Please draw the bracket that holds a drive unit beside a robot's rear thigh. Two of them face each other across the thigh, and their units must be coaxial.

Origin: the unit's axis, in the plane where its flange bears. +z points to the thigh, +x to the yoke that carries the bracket.

The unit has a 98.96 spigot toward +z and a 110 flange behind z = 0, with eight screw holes for M3 on a 104 circle, first at 22.5°. The thigh turns past at z = 7. The yoke's plate stands at x = 59. Its pads offer a side face at z = 6, with M6 threads at (53.5, ±46) and tight holes for 5 mm dowels at (53.5, ±37.5).

The unit reacts up to 170 N m about its axis, and a kick adds 325 N. Eight a year, used in a cold, damp rink.

Coaxial units depend on how the bore lies to the dowels, so the bore and both dowel holes are machined in one set-up. The part is milled from 6061 plate.

Round the unit it is a ring 6 thick, 1 mm clear of the thigh. It is 112 across with a 99 bore, which leaves 6.5 mm of rim for eight M3 threads.

Toward the yoke it tapers to 104 wide and ends at x = 58.7. The corners there thicken to 14, backward, outside a 114 circle that clears the unit's flange. This gives the dowels and screws a long hold where the load goes through. If the dowels alone take 170 N m, each sees 170 / 0.075 = 2.3 kN, or 115 MPa of shear. Their holes are 5.02 here, a slip fit, since they are tight in the yoke. Two M6 screws clamp the joint.

The end stops 0.3 short of the yoke's plate, since the dowels already fix the lug along x. If it reached to the plate at x = 59, a lug that is 0.05 too long would keep the dowels out of their holes.

The model, in build123d:

```python
"""Rear lug. +x points to the yoke. The unit's flange bears at z = -2 here, so each z is 2 less than in the brief."""

import math
from types import SimpleNamespace
from build123d import *

CLEAR = {2.5: 2.9, 3: 3.4, 4: 4.5, 5: 5.5, 6: 6.6}
CAP_D = 98
MOUNT_Z = -2
COLLAR_H = 5
CUP_Z = -13
SMALL = SimpleNamespace(prefix="", cup_l=21.5, setback=0, spigot_d=97, neck_d=80, motor_d=94, mouth_d=80, split_z=-27, case_pcd=88, clamp_d=80, clamp_t=5, clamp_pcd=72, clamp_screws=8,
                        cup_d=50.6, spline_d=70, spline_t=7.5, spline_pcd=62, spline_m=3, boss_d=32, hub_pcd=24, hub_m=5,
                        spoke_r=19.4, rim_z=1.7, output_d=56, output_pcd=49, output_m=4, stator_d=69, rotor_d=49, rated=50, peak=107)
LARGE = SimpleNamespace(prefix="Rear ", cup_l=24, setback=6, spigot_d=99, neck_d=84, motor_d=CAP_D, mouth_d=85, split_z=-39, case_pcd=91, clamp_d=85, clamp_t=4.5, clamp_pcd=77, clamp_screws=12,
                        cup_d=63, spline_d=85, spline_t=10, spline_pcd=75, spline_m=4, boss_d=40, hub_pcd=30, hub_m=6,
                        spoke_r=22.8, rim_z=2.4, output_d=68, output_pcd=58, output_m=5, stator_d=76, rotor_d=54, rated=87, peak=170)
REAR_X = 368
PLATE_T = 8
LUG_T = 6
YOKE = (104, 96)
YOKE_T = 7
YOKE_SCREW = (46, 12.5)
YOKE_PIN = 37.5
LUG_SLIP_D = 5.02
LUG_GAP = 0.3  # the dowels place the lug, so its end stays clear of the yoke's plate
BODY_L = 600
BODY_H = 112


def polar(r, angle):
    return r * math.cos(math.radians(angle)), r * math.sin(math.radians(angle))


def ring(pcd, count, first=0):
    return [polar(pcd / 2, first + k * 360 / count) for k in range(count)]


MOUNT_HOLES = ring(104, 8, 22.5)
for u in (SMALL, LARGE):
    u.case_holes, u.clamp_holes, u.spline_holes, u.hub_holes = ring(u.case_pcd, 6), ring(u.clamp_pcd, u.clamp_screws), ring(u.spline_pcd, 12, 15), ring(u.hub_pcd, 8, 22.5)
    u.output_holes, u.output_pins = [polar(u.output_pcd / 2, a) for a in (-30, 0, 30, 150, 180, 210, 120, 240, 60, -60)], ring(u.output_pcd, 2, 90)
    u.collar_z, u.spline_z, u.spline_end = u.split_z + COLLAR_H, CUP_Z - u.cup_l, CUP_Z - u.cup_l - u.spline_t
    u.cup_bore, u.motor = round(u.cup_d + 3), Pos(0, 0, -u.setback)
TOP, END_X = BODY_H / 2, BODY_L / 2
DOWN = (Align.CENTER, Align.CENTER, Align.MAX)
FLIP = Rot(180, 0, 0)


def above(z, points):
    """Places on a face that looks along +z."""
    return [Pos(x, y, z) for x, y in points]


def below(z, points):
    """Places on a face that looks along -z."""
    return [Pos(x, y, z) * FLIP for x, y in points]


def drill(places, d, depth):
    with Locations(*places):
        Cylinder(d / 2, depth, align=DOWN, mode=Mode.SUBTRACT)


def seat(place, d, depth, lead=0.4):
    """A bore with its lead-in."""
    drill([place], d, depth)
    with Locations(place):
        Cone(d / 2, d / 2 + lead, lead, align=DOWN, mode=Mode.SUBTRACT)


def unit_mount(thickness, u=SMALL):
    """Bore and threads for a unit, in a plate that is drawn in the unit's coordinates."""
    seat(Pos(0, 0, MOUNT_Z) * FLIP, u.spigot_d, thickness)
    drill(below(MOUNT_Z, MOUNT_HOLES), 3, thickness)


LUG_FOOT = REAR_X - END_X + MOUNT_Z - YOKE_T  # from the rear hip's axis to the yoke
LUG_SCREWS, LUG_PINS = ([(LUG_FOOT + YOKE_T - YOKE_SCREW[1], side * y) for side in (-1, 1)] for y in (YOKE_SCREW[0], YOKE_PIN))

with BuildPart() as part:
    with BuildSketch(Plane.XY.offset(MOUNT_Z + LUG_T)):
        Circle(TOP)
        Polygon((0, -TOP), (LUG_FOOT - LUG_GAP, -YOKE[0] / 2), (LUG_FOOT - LUG_GAP, YOKE[0] / 2), (0, TOP), align=None)
    extrude(amount=-LUG_T - PLATE_T)
    with BuildSketch(Plane.XY.offset(MOUNT_Z)):
        Circle(TOP + 1)
        with Locations((-10, 0)):
            Rectangle(80, 2 * BODY_H)
    extrude(amount=-PLATE_T, mode=Mode.SUBTRACT)
    unit_mount(LUG_T, LARGE)
    drill(above(MOUNT_Z + LUG_T, LUG_SCREWS), CLEAR[6], LUG_T + PLATE_T)
    drill(above(MOUNT_Z + LUG_T, LUG_PINS), LUG_SLIP_D, LUG_T + PLATE_T)

result = part.part
```
